A spring contact is wanted for a small sensing-cable plug, 80,000 a year. Take the front face of a 3 mm thick soft seal as zero.

In front lies a cavity 3.3 mm wide. It reaches 1.45 mm from the pin's axis on one side and 1.35 mm on the other, and ends in a wall at 12.0 mm. A 1.57 mm pin comes through a 2.2 mm hole in that wall, and its tip stops 2.8 mm from zero. The pin may arrive slightly off line.

Behind zero, the contact passes through the seal into potting resin, which will anchor it. A knot limits its tail to 6 mm back. It must accept a soldered 26 or 30 AWG wire and let no resin through.

Contact force should be 1 to 5 N on each side of the pin. Current is 10 mA, in damp air up to 65 °C.

Stamping from strip suits 80,000 a year and gives springs and solder barrel in one piece. I use 0.3 mm phosphor bronze, tin plated, with 0.6 mm inside bend radii.

Two leaves rise from a folded channel and narrow from 1.4 to 1.0 mm toward their tips. They stand 1.03 mm apart, so a 1.57 mm pin spreads each by (1.57 - 1.03) / 2 = 0.27 mm. I estimate 1.4 N a leaf, to be tested.

A folded mouth, 2.0 x 1.9 mm inside, guides the pin before it meets the leaves. Its end is 11.8 mm from zero, which leaves 0.2 mm to the entry wall.

The rear is a 4.5 mm barrel, 2.6 x 1.8 mm outside, that solder fills and closes. It ends 5.5 mm back, leaving 2.5 mm in the resin. A link 1 mm long and 0.8 mm wide joins it to the channel, so the front can shift to follow the pin.

The part in FreeCAD (millimetres):

```python
"""Socket. A channel whose walls run on as two tapered leaves, and its bottom as a trough to the folded mouth; a short link lets it float on its solder barrel."""

import math

import FreeCAD as App
import Part
from FreeCAD import Vector

STRIP, WEB_W, WEB_Y, WALL_H, LEAF_W, TIP_W = 0.3, 0.8, -1, 1.5, 1.4, 1
SOCKET_L, MOUTH_L, CHANNEL_L, LINK_L, BARREL_L = 11.8, 1.4, 4.3, 1, 4.5
FOLD, TROUGH, BARREL = ((angle, 0.6) for angle in (90, 72, 200))
CHANNEL, MOUTH = [FOLD, WALL_H], [FOLD, 0.7, FOLD, 0.35]
LEAF = [0.5, (6.5, 0.6), 4.2, (-32, 0.6), 0.6]  # the die sizes the gap to 1.03; the pin spreads each leaf by 0.27, with 1.4 N


def bent(start, heading, moves, t):
    """The edge view of a strip of thickness t whose middle follows straights and bends."""
    (x, y), way = start, math.radians(heading)
    middle = [(x, y, way)]
    for move in moves:
        # each move is walked in two halves, so that a bend has its midpoint
        if isinstance(move, tuple):
            turn = math.radians(move[0]) / 2
            step = 2 * (move[1] + t / 2) * math.sin(abs(turn) / 2)
        else:
            turn, step = 0, move / 2
        for _ in range(2):
            x += step * math.cos(way + turn / 2)
            y += step * math.sin(way + turn / 2)
            way += turn
            middle.append((x, y, way))

    right, left = (
        [Vector(px - s * math.sin(a), py + s * math.cos(a), 0) for px, py, a in middle]
        for s in (-t / 2, t / 2)
    )
    edges, last = [], left[0]
    for side, run in ((right, moves), (left[::-1], moves[::-1])):
        edges.append(Part.LineSegment(last, side[0]).toShape())
        last = side[0]
        for move, mid, end in zip(run, side[1::2], side[2::2]):
            curve = Part.Arc(last, mid, end) if isinstance(move, tuple) else Part.LineSegment(last, end)
            edges.append(curve.toShape())
            last = end
    return Part.Face(Part.Wire(edges))


web = WEB_Y - STRIP / 2
wall, top = WEB_W / 2 + FOLD[1] + STRIP / 2, WEB_Y + FOLD[1] + WALL_H

socket = bent((wall, CHANNEL_L), 90, LEAF, STRIP).extrude(Vector(0, 0, LEAF_W))
socket = socket.rotated(Vector(0, 0, 0), Vector(1, 0, 0), 90).translated(Vector(0, top, 0))
tip = max(vertex.Z for vertex in socket.Vertexes)
corners = [
    Vector(0, top, CHANNEL_L + LEAF[0]),
    Vector(0, top, tip),
    Vector(0, top - LEAF_W + TIP_W, tip),
]
taper = Part.Face(Part.makePolygon(corners + corners[:1])).extrude(Vector(2 * wall, 0, 0))
socket = socket.cut(taper)

for z, length, moves in (
    (0, CHANNEL_L, CHANNEL),
    (0, SOCKET_L, [TROUGH]),
    (SOCKET_L - MOUTH_L, MOUTH_L, MOUTH),
    (-LINK_L - BARREL_L, BARREL_L, [BARREL]),
):
    strip = bent((WEB_W / 2, web), 0, moves, STRIP).extrude(Vector(0, 0, length))
    socket = socket.fuse(strip.translated(Vector(0, 0, z)))

socket = socket.fuse(socket.mirror(Vector(0, 0, 0), Vector(1, 0, 0)))
socket = socket.fuse(
    Part.makeBox(
        WEB_W,
        STRIP,
        SOCKET_L + LINK_L + BARREL_L,
        Vector(-WEB_W / 2, web - STRIP / 2, -LINK_L - BARREL_L),
    )
)

result = socket.removeSplitter()
Part.show(result)
```
